A mobile robot's 22 kg battery slides sideways into a tray above the chassis base plate. Two of these legs carry the tray, one near each side.

Datum: the base plate's upper face, the robot's centre line (y = 0) and the leg's middle (x = 0).

- The tray's flat steel underside is 157 mm up. It reaches past the leg in x and out to y = 283.
- Tray and legs come out as one unit.
- The base plate has two 6.6 mm holes at x = ±45, y = 143, for M5 screws put in from below. Nobody can hold a nut above.
- Keep within x = ±65: a motor moves on one side, and a pivot pin is drawn out on the other.
- With the pack half in, one leg carries 310 N downward. Pushing it in adds 50 N per leg along y.
- Dry indoor use; 200 a year.

The leg has to stand on the plate, meet the tray edge-on and hold its own threads. One L of 3 mm S235 does all three: laser-cut, folded once and tapped.

The upright is 120 mm wide, which leaves 5 mm to the room limit on each side. Its top edge is welded to the tray's underside. The sideways push bends it just above the foot: 50 N x 154 mm = 7.7 N m on 120 x 3²/6 = 180 mm³, or 43 MPa. The downward load adds under 1 MPa.

The foot turns toward the centre line, where the base plate's holes are, and carries two M5 threads. In 3 mm they have nearly four turns, so no nut is needed. The 6.6 mm holes below let the welded tray settle before the screws are tightened.

The leg is symmetrical about its middle, so the same piece turned half round serves the other side.

The part in build123d (millimetres):

```python
"""Tray leg. z = 0 is the floor, 41 below the base plate's upper face."""

from build123d import *

BOTH = (-1, 1)
X = Vector(1, 0, 0)
Z = Vector(0, 0, 1)
BASE_Z, BASE_T = 35, 6
BASE_TOP = BASE_Z + BASE_T
TRAY_Z = 198
LEG_Y = 160
LEG_W = 120
LEG_T = 3
LEG_SCREWS = [(s * 45, 143) for s in BOTH]


def on(point, up, across=None):
    """A place at point whose z axis is up."""
    return Location(Plane(origin=point, z_dir=up, x_dir=across))


def rods(points, way, d, length, mode=Mode.ADD):
    with Locations(*[on(p, way) for p in points]):
        Cylinder(d / 2, length, align=(Align.CENTER, Align.CENTER, Align.MIN), mode=mode)


def holes(points, way, d, depth):
    rods(points, way, d, depth, Mode.SUBTRACT)


def along_x(outline, x0, x1, mode=Mode.ADD):
    """An outline in y and z, from x0 to x1."""
    extrude(Plane.YZ.offset(x0) * outline, amount=x1 - x0, dir=X, mode=mode)


def folded(points, t, r):
    """Section of a sheet with bends of inner radius r: one face follows the points, the metal lies to their left."""
    near = [Vector(p) for p in points]
    left = [Z.cross(b - a).normalized() * t for a, b in zip(near, near[1:])]
    far = [near[0] + left[0], *(p + (a + b) / (1 + a.dot(b) / t**2) for p, a, b in zip(near[1:], left, left[1:])), near[-1] + left[-1]]
    outside = [a.cross(b).Z > 0 for a, b in zip(left, left[1:])]
    with BuildSketch(mode=Mode.PRIVATE) as section:
        with BuildLine():
            FilletPolyline(*near, radius=[r + t if o else r for o in outside])
            FilletPolyline(*far, radius=[r if o else r + t for o in outside])
            Line(near[0], far[0])
            Line(near[-1], far[-1])
        make_face()
    return section.sketch


with BuildPart() as leg:
    along_x(folded([(LEG_Y - 27, BASE_TOP), (LEG_Y, BASE_TOP), (LEG_Y, TRAY_Z)], LEG_T, LEG_T), -LEG_W / 2, LEG_W / 2)
    holes([(x, y, BASE_TOP) for x, y in LEG_SCREWS], Z, 5, LEG_T)

result = leg.part
```
